- The rear wall of a toy robot's head, which also hinges the head to the body. It swings back 49°.
- Datum: hinge axis, at the middle of the head.
- Body ears: 2.5 mm thick, inner faces at x = ±27.5, outer radius 5 mm, with a 4.5 mm round hole on the axis.
- Body wall directly below, in the same plane: top edge 2.5 mm under the axis.
- Head sides: inner faces at x = ±27.5, slots 8 × 2.7 mm at heights 13.5 and 28.5, and a 2.4 mm hole at height 21 for a 2.3 × 6 mm screw.
- Roof: underside at height 38, slots 9 × 2.7 mm at x = ±14.3.
- Worst load: about 27 N on each ear, square to the wall's face.
- Assembled without glue, indoors; 20,000 a year.

Making the hinge part of the wall saves two pins. From 2.5 mm plywood I laser-cut a peg at each lower corner, 3.3 mm high. Its diagonal is √(3.3² + 2.5²) = 4.1 mm, so it turns in the 4.5 mm hole. The pegs end flush with the ears' outer faces.

The lower edge lies 1.65 mm under the axis. Its corners sweep a 2.1 mm radius, which clears the wall below by 0.4 mm. Up to 5.5 mm above the axis the plate is 54.6 mm wide, so it runs free between the ears.

The pegs are the weak point: 27 N × 1.45 mm on a section 3.3 × 2.5 mm gives 11 MPa in bending. That needs a test with the face grain both ways.

Sprung tabs join the sides and roof, and a slit in each side edge takes a screw.

The part in FreeCAD (millimetres):

```python
"""Head rear, drawn flat: y is the height above the ground, and the hinge axis lies at y = 77, z = 1.25."""

import FreeCAD as App
import Part
from FreeCAD import Vector

T = 2.5  # three-ply basswood
TAB_L = 9
TAB_GRIP = 0.08  # a tab is so much longer than its slot
TAB_LEAD = 0.3  # lead-in on a tab's corners
RELIEF_W = 0.3  # the cuts that let a tab spring
RELIEF_IN = 2.2  # from the tab's edge
RELIEF_DEEP = 2  # past the shoulder
RELIEF_TURN = 2.6
SLIT_W, SLIT_L = 1.6, 4  # takes a screw in a plate's edge
SEAM = 0.2
PAD_T = 2
LEG_H, BODY_H, HEAD_H = 21, 47, 40
FOOT_TOP = PAD_T + T
FLOOR_Z = FOOT_TOP + LEG_H
BODY_Z = FLOOR_Z + T
NECK_Z = BODY_Z + BODY_H
ROOF_Z = NECK_Z + HEAD_H
OUT_X = 30
IN_X = OUT_X - T
INSIDE_Y = 29
WALL_Y = INSIDE_Y + T / 2
HINGE = (WALL_Y, NECK_Z + 2)
EAR_R = 5
EAR_GAP = 0.5
PEG_H = 3.3
REAR_SCREW_Z, REAR_TAB_PITCH, REAR_TAB_L = 98, 15, 8
REAR_TABS_Z = (REAR_SCREW_Z - REAR_TAB_PITCH / 2, REAR_SCREW_Z + REAR_TAB_PITCH / 2)
ROOF_TAB_X = 14.3
SIDES = (1, -1)  # left, right


def up(x, y):
    return App.Placement(Vector(x, y, 0), App.Rotation())


def outward(x, y):
    return App.Placement(Vector(x, y, 0), App.Rotation(Vector(0, 0, 1), -90 if x > 0 else 90))


def plate(points):
    """A plate of thickness T with that outline."""
    corners = [Vector(x, y, 0) for x, y in points]
    return Part.Face(Part.makePolygon(corners + corners[:1])).extrude(Vector(0, 0, T))


def tab(length):
    """A tab that stands on the origin and points to +y."""
    x = (length + TAB_GRIP) / 2
    return plate([
        (-x, 0),
        (x, 0),
        (x, T - TAB_LEAD),
        (x - TAB_LEAD, T),
        (-x + TAB_LEAD, T),
        (-x, T - TAB_LEAD),
    ])


def reliefs(length):
    """The two cuts that make the edges of that tab springy fingers."""
    x = length / 2 - RELIEF_IN - RELIEF_W / 2
    cut = Part.makeBox(RELIEF_W, RELIEF_DEEP + T, T, Vector(x, -RELIEF_DEEP, 0))
    turn = Part.makeBox(RELIEF_TURN, RELIEF_W, T, Vector(x, -RELIEF_DEEP - RELIEF_W / 2, 0))
    relief = cut.fuse(turn)
    return [relief, relief.mirror(Vector(0, 0, 0), Vector(1, 0, 0))]


def with_tabs(blank, tabs, slits):
    """The blank with its sprung tabs, each as (place, length), and the slits for screws in its edges."""
    fingers, cuts = [], []
    for place, length in tabs:
        fingers.append(tab(length).transformed(place.toMatrix()))
        cuts += [relief.transformed(place.toMatrix()) for relief in reliefs(length)]
    for place in slits:
        slit = Part.makeBox(SLIT_W, SLIT_L, T, Vector(-SLIT_W / 2, -SLIT_L, 0))
        cuts.append(slit.transformed(place.toMatrix()))
    return blank.multiFuse(fingers).removeSplitter().cut(cuts).removeSplitter()


bottom, ear_top = HINGE[1] - PEG_H / 2, HINGE[1] + EAR_R + EAR_GAP
head = Part.makeBox(2 * IN_X, ROOF_Z - ear_top, T, Vector(-IN_X, ear_top, 0))
neck_x = IN_X - SEAM
neck = Part.makeBox(2 * neck_x, ear_top - bottom, T, Vector(-neck_x, bottom, 0))  # runs free between the ears
peg_top = bottom + PEG_H
pegs = plate([  # the hinge's two pegs
    (-OUT_X + TAB_LEAD, bottom),
    (OUT_X - TAB_LEAD, bottom),
    (OUT_X, bottom + TAB_LEAD),
    (OUT_X, peg_top - TAB_LEAD),
    (OUT_X - TAB_LEAD, peg_top),
    (-OUT_X + TAB_LEAD, peg_top),
    (-OUT_X, peg_top - TAB_LEAD),
    (-OUT_X, bottom + TAB_LEAD),
])
blank = head.multiFuse([neck, pegs]).removeSplitter()
tabs = [(outward(s * IN_X, z), REAR_TAB_L) for s in SIDES for z in REAR_TABS_Z] + [(up(s * ROOF_TAB_X, ROOF_Z), TAB_L) for s in SIDES]
rear = with_tabs(blank, tabs, [outward(s * IN_X, REAR_SCREW_Z) for s in SIDES])

result = rear
Part.show(result)
```
